A glazed door on our drinks kiosk has a 6 mm pane bonded behind its skin. This part backs up the bond along the hinged side: if someone leans on the glass from outside with 500 N, that edge must take half.

Datum: the lower hinged-side corner of the window, which is 1080 mm high. Distances run from the window's edge towards the hinge.

- A rubber strip lies on the glass from 0 to 8 mm. It is 2.3 mm thick and should be squeezed to 2.
- A steel bar from 12 to 24 mm, reaching from 66 to 1029 mm up, has its face level with the squeezed rubber. It holds ten M4 threads at 18 mm, the first 84 mm up, then every 103 mm.
- The door's folded flange begins at 27.5 mm.

The inside is splashed and washed daily. One per kiosk, 120 a year.

This can be a flat strip, because the steel bar and the squeezed rubber lie at one level. I make it 25 mm wide: it covers the rubber and the bar, and stays 2.5 mm off the flange. Its length is the window's full 1080 mm, so the rubber is covered from end to end.

The load is 250 N over 1080 mm, 24 N for each pitch of 103 mm. From the screws to the middle of the rubber is 14 mm, so the bending stress in 2 mm sheet, less the hole, is 24 x 14 / (98.5 x 2² / 6) = 5 MPa. Thickness is therefore a matter of staying straight between screws, and there 2 mm falls short. Solid rubber has a modulus of about 4 MPa, so the squeeze alone pushes back with 4 x 0.3 / 2.3 x 8 = 4.2 N/mm. Between screws that would bow a 2 mm strip by 4.2 x 103⁴ / (384 x 200,000 x 25 x 2³ / 12) = 0.37 mm if the push stayed the same. It eases as the strip gives way, which still leaves a bow of at least 0.37 x 0.3 / (0.37 + 0.3) = 0.17 mm, over half the 0.3 mm squeeze. So the strip is 4 mm thick, which bows 0.05 mm. The squeeze then bends it at the screws, less the hole, with up to 4.2 x 103² / 12 / (20.5 x 4² / 6) = 68 MPa, a third of what makes 304 yield. Past the outer two of the bar's ten threads, 84 mm at the foot and 69 mm at the top, even 4 mm sheet would lose most of the squeeze. I therefore ask the bar's designer to lengthen it by 56 mm at the foot and 41 mm at the top, to 10 mm from each end of the window, with two more M4 threads at 20 and 1060 mm up. The strip has holes for both.

Stainless 304, cut by laser and passivated, has no paint for screw heads to chip in a wet cabin. Twelve holes of 4.5 mm give the M4 screws room, 18 mm from the window's edge: ten from 84 mm up at every 103 mm, and two for the end screws at 20 and 1060 mm up.

The part in CadQuery (millimetres):

```python
"""Narrow clamp strip. The brief's datum is at x = 200, z = 620; x falls towards the hinge, z is up, and y runs inwards from the outer face of the door's skin."""

import cadquery as cq

SKIN = 1.5
SIDE_WINDOW = (200, 1007, 620, 1700)  # from x, to x, sill, head
GLASS = 6
BED = 2
STRIPS = {"Wide": (SIDE_WINDOW[1], 1072), "Narrow": (175, SIDE_WINDOW[0])}
STRIP_T = 4  # 2 would bow between the screws and lose the rubber's squeeze
PACKER = (12, GLASS + BED)
SCREW_IN, SCREW_HOLE = 18, 4.5  # from the window's edge; room for M4
SCREWS_UP = (20, *range(84, 1012, 103), 1060)  # from the window's sill; the first and last hold the strip's ends

size = "Narrow"

x, z = STRIPS[size], SIDE_WINDOW[2:]

result = (
    cq.Workplane("XZ", origin=(0, SKIN + PACKER[1], 0))
    .moveTo(sum(x) / 2, sum(z) / 2)
    .rect(x[1] - x[0], z[1] - z[0])
    .pushPoints([(SIDE_WINDOW[0] - SCREW_IN, SIDE_WINDOW[2] + up) for up in SCREWS_UP])
    .circle(SCREW_HOLE / 2)
    .extrude(-STRIP_T)
)
```
